A size 28 stepper motor drives a small carriage through a lead screw, and needs a mount on the machine's floor. From the motor's axis and mounting face: the floor lies 31 mm below, with M4 threads 21 mm to the left and 23 mm to the right, 18 mm behind the face, and it ends 26 mm behind the face. The motor's body, 28 mm square, lies behind the face, between those screws. It has a 22 mm pilot and M2.5 threads on a 23 mm square. The screw pushes and pulls with up to 26 N. The carriage parks 6 mm in front of the face, but its foot plate, 10 to 16 mm above the floor, only 5 mm. Its guide block, 10 mm high, runs along the floor with its near side 28 mm to the left of the axis, and parks 2 mm in front of the face. The air is clean and dry; 60 are made a year.

An angle of 3 mm 5052 sheet, laser cut and bent once, puts the motor at its height with no machining. The upright takes 3 mm of the room before the parked carriage. That leaves 2 mm free at the foot plate and 3 mm above it, where the motor's screws need button heads: 1.4 mm high, they leave 1.6 mm.

The foot turns back under the motor and ends flush with the floor. The part is 56 mm wide, so both M4 screws stand outside the 28 mm body, and a key reaches them from above with the motor in place. Its left edge, 27 mm from the axis, clears the guide block by 1 mm.

The thrust bends the upright at its root: 26 N x 31 mm = 0.8 N m on a 56 x 3 mm section, about 10 MPa. With the give of the foot, the motor's axis moves by less than 0.1 mm, which the screw does not notice. A 22.3 mm hole centres the pilot, and four 2.9 mm holes take the screws.

The model, in CadQuery:

```python
"""Reach bracket."""

import cadquery as cq

CLEARANCE = {2.5: 2.9, 3: 3.4, 4: 4.5, 5: 5.5, 6: 6.6}
DEPTH = 680
SKIN = 2
FOOT_H = 12
WALL_PLAY = 3  # the floor ends this far before the back of the machine's frame
TUBE = 40
FRAME_BACK = DEPTH - SKIN
BASE_TOP = FOOT_H + TUBE
FLOOR_T = 5
FLOOR = BASE_TOP + FLOOR_T
GUTTER_Z = 125
NEMA11_HOLES = 23
PILOT_SEAT = 22.3
REACH_AT, REACH_MOTOR_Y, REACH_BRACKET_T, REACH_FOOT_X, REACH_FOOT_Y = (38, -37), 649, 3, (-21, 23), 667


def nema11_seat(body, plane, thickness):
    """NEMA 11 face: M2.5 on a 23 square."""
    return (
        body.copyWorkplane(cq.Workplane(plane))
        .circle(PILOT_SEAT / 2)
        .cutBlind(thickness)
        .copyWorkplane(cq.Workplane(plane))
        .rarray(NEMA11_HOLES, NEMA11_HOLES, 2, 2)
        .circle(CLEARANCE[2.5] / 2)
        .cutBlind(thickness)
    )


def make_reach_bracket():
    """The origin is the motor's face, on its axis."""
    t = REACH_BRACKET_T
    bottom = FLOOR - GUTTER_Z - REACH_AT[1]
    back = FRAME_BACK - WALL_PLAY - REACH_MOTOR_Y
    middle = sum(REACH_FOOT_X) / 2
    bracket = (
        cq.Workplane("YZ", origin=(REACH_FOOT_X[0] - 6, 0, 0))
        .polyline([(-t, 17), (-t, bottom), (back, bottom), (back, bottom + t), (0, bottom + t), (0, 17)])
        .close()
        .extrude(REACH_FOOT_X[1] - REACH_FOOT_X[0] + 12)
    )
    bracket = bracket.edges(cq.selectors.NearestToPointSelector((middle, 0, bottom + t))).fillet(4)
    bracket = bracket.edges(cq.selectors.NearestToPointSelector((middle, -t, bottom))).fillet(4 + t)
    bracket = nema11_seat(bracket, "XZ", t)
    return (
        bracket.copyWorkplane(cq.Workplane("XY", origin=(0, 0, bottom)))
        .pushPoints([(x, REACH_FOOT_Y - REACH_MOTOR_Y) for x in REACH_FOOT_X])
        .circle(CLEARANCE[4] / 2)
        .cutBlind(t)
    )


result = make_reach_bracket()
```
